A window stay's strut swings about a fixed pivot in a track. This part carries that pivot. Two per window, 120,000 a year.

The track is a stainless channel, 16.18 mm wide and 3.18 mm high inside, with 1 mm inner corners. Its two flanges leave a slot 11.8 mm wide. Lengthwise, with the pivot as zero, the track's floor has a 4.2 mm hole at 0 and a 3.8 mm hole at -16, and the track ends at -26. The part slides in from that end.

The strut is 1.9 mm thick, and its underside runs 7.8 mm above the track's floor. One 4 mm rivet passes through strut, part and track. An ST3.5 screw with a 6.6 mm head fixes the part at -16. A hard push on the open window loads the strut with 250 N, in its own plane. Outdoor damp.

The part is a plate under the flanges with a post through the slot, a shape that die-casting gives in one shot. It is zinc, tumbled and thinly painted.

The plate is 15.8 mm wide and 2.8 mm thick, which leaves 0.38 mm in height to slide in. It runs from the track's end to 9.5 mm past the pivot, so the flanges hold it down on both sides of the post.

The post is 10.4 mm across, 0.7 mm clear of each flange, and rises to the strut's underside. The strut's middle is 5.9 mm above the plate, so 250 N gives 250 x 5.9 / 107 = 14 MPa at the post's root, where a 0.4 mm fillet eases the corner.

The rivet's hole is cored, tapering from 4.6 to 4.2 mm. The screw's head sits in a 7.2 mm recess with 1.9 mm of zinc beneath it.

The part in OpenSCAD (millimetres):

```openscad
// Foot. The strut's post; one rivet passes through strut, post and track.
//
// The pivot is at x = 0. Heights count from the track's underside, so the floor on which the plate lies is at z = 0.91.

$fn = 96;
eps = 0.01;

EDGE_R = 0.4;
CLEAR = 3.8;
ACCESS = 7.2;
DRAFT = 1;
TRACK_H = 5;
TRACK_T = 0.91;
TRACK_R = 1;
TRACK_FROM = -26;
FOOT_SCREW = -16;
ARM_T = 1.9;
SPACER_T = 3;
EYE = 4.2;
SHOE_W = 15.8;
SHOE_T = 2.8;
SHOE_END = 9.5;
BOSS_D = 10.4;
RIDGE_H = 1.6;
SHOE_MID = TRACK_T + SHOE_T / 2;
SHOE_TOP = TRACK_T + SHOE_T;
SCREW_SEAT = TRACK_T + ARM_T;
SLIDER_LEVEL = TRACK_H - TRACK_T - ARM_T;
BRACE_LEVEL = SLIDER_LEVEL + RIDGE_H + ARM_T;
STRUT_LEVEL = BRACE_LEVEL + SPACER_T;

// The plate that lies under the track's flanges.
module shoe(x0, x1) {
    translate([x0, 0, SHOE_MID])
        rotate([90, 0, 90])
            linear_extrude(x1 - x0)
                offset(r = TRACK_R)
                    square([SHOE_W - 2 * TRACK_R, SHOE_T - 2 * TRACK_R], center = true);
}

module foot_core() {
    rotate_extrude()
        polygon([
            [0, TRACK_T - eps],
            [EYE / 2 + 0.2, TRACK_T - eps],
            [EYE / 2 + 0.2, TRACK_T],
            [EYE / 2, STRUT_LEVEL],
            [EYE / 2, STRUT_LEVEL + eps],
            [0, STRUT_LEVEL + eps]
        ]);
}

// The drafted post, with the fillet at its root; it reaches down into the shoe.
module boss() {
    top_r = BOSS_D / 2 - (STRUT_LEVEL - SHOE_TOP) * tan(DRAFT);
    fillet_x = BOSS_D / 2 + EDGE_R / cos(DRAFT) - EDGE_R * tan(DRAFT);
    steps = 24;

    rotate_extrude()
        polygon(concat(
            [[0, SHOE_MID], [fillet_x, SHOE_MID]],
            [for (i = [0:steps])
                let (a = 270 - i * (90 - DRAFT) / steps)
                [fillet_x + EDGE_R * cos(a), SHOE_TOP + EDGE_R + EDGE_R * sin(a)]],
            [[top_r, STRUT_LEVEL], [0, STRUT_LEVEL]]
        ));
}

module screw_hole() {
    translate([FOOT_SCREW, 0, 0]) {
        translate([0, 0, TRACK_T - eps])
            cylinder(d = CLEAR, h = SHOE_T + 2 * eps);
        translate([0, 0, SCREW_SEAT])
            cylinder(d = ACCESS, h = SHOE_TOP - SCREW_SEAT + eps);
    }
}

module foot() {
    difference() {
        union() {
            shoe(TRACK_FROM, SHOE_END);
            boss();
        }
        foot_core();
        screw_hole();
    }
}

foot();
```
